In a robot's wheel suspension, a coil spring pushes down on a rocking arm. A screw from above sets the spring's length. This part sits between screw and spring.

Datum: the top of the fitted spring, on its axis.
- Spring: 36 mm outside, 30 mm inside, 128 mm free length, 98 mm fitted. It works between about 92 and 105 mm, and pushes with 86 N fitted and 105 N at most.
- The spring's lower end tilts up to 7° either way with the arm. The spring must not bow sideways.
- The screw is M6 on the same axis. Run home, its tip ends 1 mm below the datum. Its nut is 32 mm above the datum.
- The screw turns against the part during assembly and must not slip off.
- Indoor use, 500 a year.

Everything here is round and on one axis, so I turn it from 6061 bar. A 36 mm flange, 5 mm thick, covers the spring's end.

The free spring is nearly four times as long as its mean diameter and could bow, so a post 27 mm in diameter runs 40 mm down inside it. That leaves 1.5 mm all round for the coils to tilt, and a 1 mm chamfer leads the post in.

The screw's tip stands in a blind socket 7 mm wide and 6 mm deep, whose floor is 1 mm below the flange. A 45° mouth opens to 10 mm, so the tip finds its way in and the seat can rock on it as the arm moves. At 105 N the tip presses with about 5 MPa, which aluminium bears easily.

The part in CadQuery (millimetres):

```python
"""Spring seat. Its post guides the spring; it rocks on its screw's tip."""

import cadquery as cq

SPRING_D = 36
JACK_SOCKET = (7, 6)
SEAT_T = 5
SEAT_POST = 40


def turned(profile):
    """A solid of revolution about z from (radius, z)."""
    return cq.Workplane("XZ").polyline(profile).close().revolve(360, (0, 0), (0, 1))


SEAT_PROFILE = [(0, -SEAT_POST), (12.5, -SEAT_POST), (13.5, 1 - SEAT_POST), (13.5, 0), (SPRING_D / 2, 0), (SPRING_D / 2, SEAT_T)]
JACK_MOUTH = 5

socket, floor = JACK_SOCKET[0] / 2, SEAT_T - JACK_SOCKET[1]

result = turned([*SEAT_PROFILE, (JACK_MOUTH, SEAT_T), (socket, SEAT_T - JACK_MOUTH + socket), (socket, floor), (0, floor)])
```
